A hollow shaft runs the length of a robot's forearm and drives the reducer that rolls the wrist, with 61 N m at peak and up to 1,420 rpm. Distances are forward from the elbow's axis. At the rear a gear with a 55 mm bore and a 6 mm key fills 139 to 166 mm, held by a 2 mm circlip behind it, and a 55 × 90 × 18 ball bearing fills 166 to 184. In front, the reducer's 55 mm socket with a 6 mm keyway runs from 679 to 720 mm, and a 55 mm lip seal stands at 648 to 656, holding grease. A second shaft, 40 mm across, turns inside; its 35 × 47 × 7 bearing sits in this one's rear end, from 132 to 139 mm. The casting leaves a 64 mm opening at 638 to 648 mm. Make 200 a year.

Starting from drawn 60 × 44 mm tube of quenched and tempered 42CrMo4, I only have to turn the ends. The 44 mm bore clears the inner shaft by 2 mm all round. The 60 mm outside gives the rear bearing a shoulder at 184 mm and passes the 64 mm opening.

Both ends are turned to 55 mm. The rear is 0.01 mm over size to press on gear and bearing, and the front 0.04 mm under so that it slides into the reducer. It ends at 719 mm, 1 mm short of the socket's floor. The inner bearing's 47 mm bore goes to 140 mm, which leaves it 1 mm to float.

Twist is no concern: over the 456 mm of full section, 61 N m turn it by 0.02°. The wall is 2 mm under each keyway. It is thinnest, at 1.1 mm, between the rear keyway's end at 141 mm and the corner of the 47 mm bore at 140 mm; the torque goes forward from the key, so hardly any crosses that place. The rear key bears 2.2 kN on 16 × 2.5 mm, or 56 MPa.

The lip would wear a groove in tempered steel, so its track is induction-hardened and ground.

The model, in OpenSCAD:

```openscad
/* J4 tube. */

$fn = 180;

SLIP = 0.04;  // a spigot is this much under its seat
SNUG = 0.01;  // a bearing's seat on a shaft, k5, is this much over the bearing's bore
FLOAT = 1;  // end play of a bearing that doesn't locate its shaft

J4_SEAL = 648;  // where the J4 reducer's grease room ends

start = 132;
end = 719;
edge = 0.5;  // chamfer of the open corners

// outside
seat_r = (55 + SNUG) / 2;
seat_end = 184;
body_r = 60 / 2;
body_end = J4_SEAL - 8;
spigot_r = (55 - SLIP) / 2;

// inside
mouth_r = 47 / 2;
mouth_end = 139 + FLOAT;
bore_r = 44 / 2;

// circlip groove: floor diameter, from, to
groove = [52, 136.85, 139];

// in a shaft along z, on its +x side: d, z, length, width, depth
J4_KEYWAYS = [[55, 152, 22, 6, 3.5], [55, 699, 32, 6, 3.5]];

// (radius, z) along the outside and back down the bore
module section() {
    difference() {
        polygon([
            [seat_r - edge, start],
            [seat_r, start + edge],
            [seat_r, seat_end],
            [body_r - edge, seat_end],
            [body_r, seat_end + edge],
            [body_r, body_end - edge],
            [body_r - edge, body_end],
            [spigot_r, body_end],
            [spigot_r, end - edge],
            [spigot_r - edge, end],
            [bore_r + edge, end],
            [bore_r, end - edge],
            [bore_r, mouth_end + edge],
            [bore_r + edge, mouth_end],
            [mouth_r, mouth_end],
            [mouth_r, start + edge],
            [mouth_r + edge, start]
        ]);
        translate([groove[0] / 2, groove[1]])
            square([seat_r + 0.5 - groove[0] / 2, groove[2] - groove[1]]);
    }
}

module keyway(d, z, length, width, depth) {
    translate([d / 2 - depth, 0, z])
        rotate([0, 90, 0])
            linear_extrude(depth + 1)
                hull()
                    for (side = [-1, 1])
                        translate([side * (length - width) / 2, 0])
                            circle(d = width);
}

difference() {
    rotate_extrude() section();
    for (k = J4_KEYWAYS)
        keyway(k[0], k[1], k[2], k[3], k[4]);
}
```
